- Foot of a wheelchair's lift actuator: houses its gear pair and passes the thrust to the frame.
- Datum: foot pin's axis; z along the actuator, x towards the motor, y along the pin.
- Foot: 12 mm pin, two flanged bushes 14 mm outside; the space between flanges is 22 mm.
- Gears: 45 mm across the tips, at x 0 and x 43, from z 24 to 41.
- A steel motor plate, 4 mm thick, closes the case at z 42. Its M4 threads lie at x −20.5 and 63.5, y ±20.5; the screws are 30 long.
- A 4 mm hexagon key must reach the motor's shaft at x 43 from below.
- Plastic covers screw on at x 21.5, z 32, both sides, M4. Inside they leave x −28 to 73, y ±27.
- Thrust 1,000 N, 1,800 N at peak. 600 a year.

Lug and gear housing in one piece carry the thrust without a joint between them. At 600 a year I mill it from 6061 rather than pay for a casting die.

The body is 95 × 52 mm and runs from z = 16 to 42. Two 48 mm pockets that run into each other give the gears 1.5 mm of air and leave 2 mm of wall at the flanks, enough because the thrust goes into the corners and the floor. The floor is 6 mm thick. Below it stands the lug, 26 × 22 mm, with the 14 mm bore for the bushes.

The four screws pass through the corners from below, beside the lug: 26 mm of body and the 4 mm plate use up their 30 mm. Between the round pockets the sides are about 12.5 mm thick, and the covers' M4 threads go there. A 6 mm hole in the floor under the motor's shaft lets the hand key through.

The part in build123d (millimetres):

```python
"""Gear case."""

import math
from functools import cache
from build123d import *

RIGHT, LEFT = SIDES = (-1, 1)
PITCH = {2: 0.4, 3: 0.5, 4: 0.7, 5: 0.8, 6: 1.0, 8: 1.25, 10: 1.5, 12: 1.75}
CORE = {2: 1.6, 3: 2.5, 4: 3.3, 5: 4.2, 6: 5.0, 8: 6.8}
CLEAR = {2: 2.4, 3: 3.4, 4: 4.5, 5: 5.5, 6: 6.6, 8: 9.0}
EDGE = 0.5
BUSH_D = 14
GEAR_MODULE = 1
GEAR_TEETH = 43
GEAR_CENTRES = GEAR_MODULE * GEAR_TEETH
LUG_W = 22
LUG_R = 13
CASE_FLOOR = 16
GEAR_ROOM = 22
GEAR_ROOM_D = 48
MOTOR_PLATE_AT = 42
GEAR_CASE = (95, 52, 5)  # length, width, corner
GEAR_CASE_SCREWS = tuple((GEAR_CENTRES / 2 + i * 42, k * 20.5) for i in SIDES for k in SIDES)
CRANK_HOLE = 6
COVER_SCREW = (GEAR_CENTRES / 2, 32)
SUBTRACT = Mode.SUBTRACT


def outline(*corners):
    """A face through corners (x, y) or (x, y, radius)."""
    if sum(a[0] * b[1] - a[1] * b[0] for a, b in zip(corners, corners[1:] + corners[:1])) < 0:
        corners = corners[::-1]
    spots = [Vector(c[0], c[1]) for c in corners]
    ends = []
    for k, (spot, corner) in enumerate(zip(spots, corners)):
        back, ahead = (spots[k - 1] - spot).normalized(), (spots[(k + 1) % len(spots)] - spot).normalized()
        radius, half = corner[2] if len(corner) > 2 else 0, math.radians(back.get_angle(ahead)) / 2
        reach = radius / math.tan(half)
        ends.append((spot + back * reach, spot + (back + ahead).normalized() * (radius / math.sin(half) - radius), spot + ahead * reach) if radius else (spot, None, spot))
    edges = []
    for (_, _, last), (start, middle, end) in zip(ends[-1:] + ends, ends):
        if (start - last).length > 1e-6:
            edges.append(Edge.make_line(last, start))
        if middle is not None:
            edges.append(Edge.make_three_point_arc(start, middle, end))
    return Face(Wire(edges))


def tapped(size, depth):
    """A blind thread down from the origin, drilled three pitches deeper."""
    core, end = CORE[size] / 2, depth + 3 * PITCH[size]
    return Solid.revolve(Plane.XZ * outline((0, 0), (size / 2, 0), (size / 2, -depth), (core, -depth), (core, -end), (0, -end - 0.6 * core)), 360, Axis.Z)


def toward(at, way):
    return Location(Plane(origin=at, z_dir=way))


def holes(d, *spots):
    return [Pos(*spot) * Face(Wire.make_circle(d / 2)) for spot in spots]


def mouths(*diameters):
    """The rims of the bores of these diameters in the piece being built."""
    rims = edges().filter_by(GeomType.CIRCLE)
    return [rim for rim in rims if rim.is_closed and round(2 * rim.radius, 2) in diameters]


MOTOR_AXIS = (GEAR_CENTRES, 0)


def gear_case_outline():
    length, width, corner = GEAR_CASE
    return outline(*((GEAR_CENTRES / 2 + i * length / 2, k * width / 2, corner) for i, k in ((-1, -1), (1, -1), (1, 1), (-1, 1))))


def gear_room():
    with BuildSketch(mode=Mode.PRIVATE) as room:
        add(holes(GEAR_ROOM_D, (0, 0), MOTOR_AXIS))
        fillet(room.vertices().filter_by(lambda v: abs(v.X - GEAR_CENTRES / 2) < 0.1), 3)
    return room.face()


def lug_outline():
    return outline((-LUG_R, -LUG_W / 2), (LUG_R, -LUG_W / 2), (LUG_R, LUG_W / 2), (-LUG_R, LUG_W / 2))


@cache
def make_gear_case():
    with BuildPart() as part:
        extrude(Pos(0, 0, CASE_FLOOR) * gear_case_outline(), MOTOR_PLATE_AT - CASE_FLOOR)
        extrude(Pos(0, 0, -LUG_R) * lug_outline(), CASE_FLOOR + LUG_R)
        extrude(Pos(0, 0, GEAR_ROOM) * gear_room(), MOTOR_PLATE_AT, mode=SUBTRACT)
        with Locations(*GEAR_CASE_SCREWS):
            Hole(CLEAR[4] / 2)
        with Locations(MOTOR_AXIS):
            Hole(CRANK_HOLE / 2)
        with Locations(toward((0, 0, 0), (0, 1, 0))):
            Hole(BUSH_D / 2)
        with Locations(*(toward((COVER_SCREW[0], side * GEAR_CASE[1] / 2, COVER_SCREW[1]), (0, side, 0)) for side in SIDES)):
            add(tapped(4, 8), mode=SUBTRACT)
        chamfer(mouths(BUSH_D), EDGE)
    return part.part


result = make_gear_case()
```
